Two courses of firebrick line each side wall of a stove. They stand loose, and a log can knock them over. Design one piece for each wall that carries the upper course and keeps both upright; 4,000 a year.

Measure out from the wall, forward from the rear lining, and up from the floor plate.
- Bricks are 32 mm thick.
- Lower course: four bricks, 102 mm wide and 203 mm high, from 0 to 408 mm. They slide in along the wall from the front. A narrower fifth one, ahead of them, is held by other parts.
- Upper course: two bricks, 229 mm long and 102 mm high, from 0 to 458 mm, about 1 kg each. They can only come in from above.
- An air channel's underside is at 348 mm.

The piece is in the fire. It is welded to the wall, and the bead needs room above the lower bricks.

A shelf with lips both ways does both jobs. It is 2 mm stainless 304, because it sits in the flames, laser cut and 380 mm long.

The shelf lies 4 mm above the lower bricks, which leaves room for the weld. Its middle lip, 244 mm wide, hangs down 20 mm and so laps the bricks by 16 mm. It covers the two middle bricks and 20 mm of each outer one. Since it only hangs in front, the bricks still slide in along the wall.

The outer lips, 65 mm wide, stand up 30 mm, one before each upper brick. Those bricks end 37 mm below the channel, so they can be lifted over the lips.

The lips stand 34 mm from the wall, which gives each brick 2 mm of play. Gaps of 3 mm between them let each lip be bent by itself.

CAD program (FreeCAD, mm):

```python
"""Side retainer. x runs along the wall, y out from it and z up.
The origin is at the wall, at mid-length on the shelf's underside: 204 mm forward of the rear lining and 207 mm above the floor plate."""

import math

import FreeCAD as App
import Part
from FreeCAD import Vector

BRACKET = 2
BRICK_T = 32
SIDE_RETAINER = (380, 244)
LIP_UP = 30
LIP_DOWN = 20


def section(x, t, front, tip):
    """Sheet of thickness t folded along a mid-line, with inside radii of one thickness."""
    up, outside, inside = (1, 0, t) if tip > 0 else (-1, t, 0)
    bend_y, bend_z = front - 1.5 * t, outside + up * 2 * t
    d = math.sqrt(0.5) * t
    a = Vector(x, 0, outside)
    b = Vector(x, bend_y, outside)
    c = Vector(x, front + t / 2, bend_z)
    e = Vector(x, front + t / 2, tip)
    f = Vector(x, front - t / 2, tip)
    g = Vector(x, front - t / 2, bend_z)
    h = Vector(x, bend_y, inside)
    i = Vector(x, 0, inside)
    curves = [
        Part.LineSegment(a, b),
        Part.Arc(b, Vector(x, bend_y + 2 * d, bend_z - up * 2 * d), c),
        Part.LineSegment(c, e),
        Part.LineSegment(e, f),
        Part.LineSegment(f, g),
        Part.Arc(g, Vector(x, bend_y + d, bend_z - up * d), h),
        Part.LineSegment(h, i),
        Part.LineSegment(i, a),
    ]
    return Part.Face(Part.Wire([curve.toShape() for curve in curves]))


def make_brick_retainer(length, middle):
    """A shelf, stitch welded to the wall. Its middle lip hangs in front of the lower course, and its outer lips stand in front of the upper one."""
    t, front, outer = BRACKET, BRICK_T + 1.5 * BRACKET, (length - middle) / 2 - 1.5 * BRACKET
    retainer = Part.makeBox(length, BRICK_T - t, t, Vector(-length / 2, 0, 0))
    for x, width, tip in ((-length / 2, outer, t + LIP_UP), (-middle / 2, middle, -LIP_DOWN), (length / 2 - outer, outer, t + LIP_UP)):
        retainer = retainer.fuse(section(x, t, front, tip).extrude(Vector(width, 0, 0)))
    return retainer.removeSplitter()


result = make_brick_retainer(*SIDE_RETAINER)
Part.show(result)
```
